Two lead-acid batteries stand side by side in a robot with a 9 mm gap between their plastic lids, and one steel bar across the gap holds both down. Something soft is wanted between bar and lids. The bar's flat underside is 130 mm long and 42 mm wide, centred on the gap. Two M6 rods pass up through the gap, 45 mm either side of the bar's middle. Knocks press the batteries upward with up to 1,040 N in all. The lids may differ slightly in height. It is dry, at 10 to 35 °C, with 200 robots built a year.

The pad spreads the load, cushions the lids where the bar tips to follow their heights, and stops the bar from slipping on them. EPDM sheet suits a battery bay, and laser cutting needs no tool for 200 a year.

It covers the bar's whole flat, 130 x 42 mm, and is glued to it so that it cannot be lost when a battery is changed. Each lid gets a strip 16.5 mm wide, so 1,040 N over 2 × 16.5 × 130 mm² presses with 0.24 MPa, which soft rubber bears.

The thickness is 2 mm, which keeps steel off plastic but hardly yields: between glue and friction so wide and thin a strip of rubber has a modulus near 60 MPa, and 0.24 MPa squeezes it by 0.24 / 60 × 2 = 0.01 mm. A difference between the lids is taken up by the bar, which can tip because its rods stand in one line and its 6.6 mm holes leave them play. For 0.3 mm it tips by 0.3 / 25.5, or 0.7°, and then presses hardest along one edge of each strip, where the rubber gives most. The two 8 mm holes clear the M6 rods and lie within the 9 mm gap, so they take nothing from the bearing strips. The corners are rounded by 3 mm.

CAD program (build123d, mm):

```python
"""Clamp pad."""

from build123d import *

SHEET = 2
CLAMP = (130, 50, 16)
ROD_X = 45


def pattern(place, wide, high=0, z=0):
    """Two or four places about a place."""
    return [place * Pos(x, y, z) for x in sorted({-wide / 2, wide / 2}) for y in sorted({-high / 2, high / 2})]


def pierce(places, d, reach=9):
    """Holes through the piece that is being built."""
    with Locations(*places):
        Cylinder(d / 2, 2 * reach, mode=Mode.SUBTRACT)


RODS = pattern(Location(), 2 * ROD_X)

with BuildPart() as pad:
    with BuildSketch():
        RectangleRounded(CLAMP[0], CLAMP[1] - 4 * SHEET, 3)
    extrude(amount=SHEET)
    pierce(RODS, 8)

result = pad.part
```
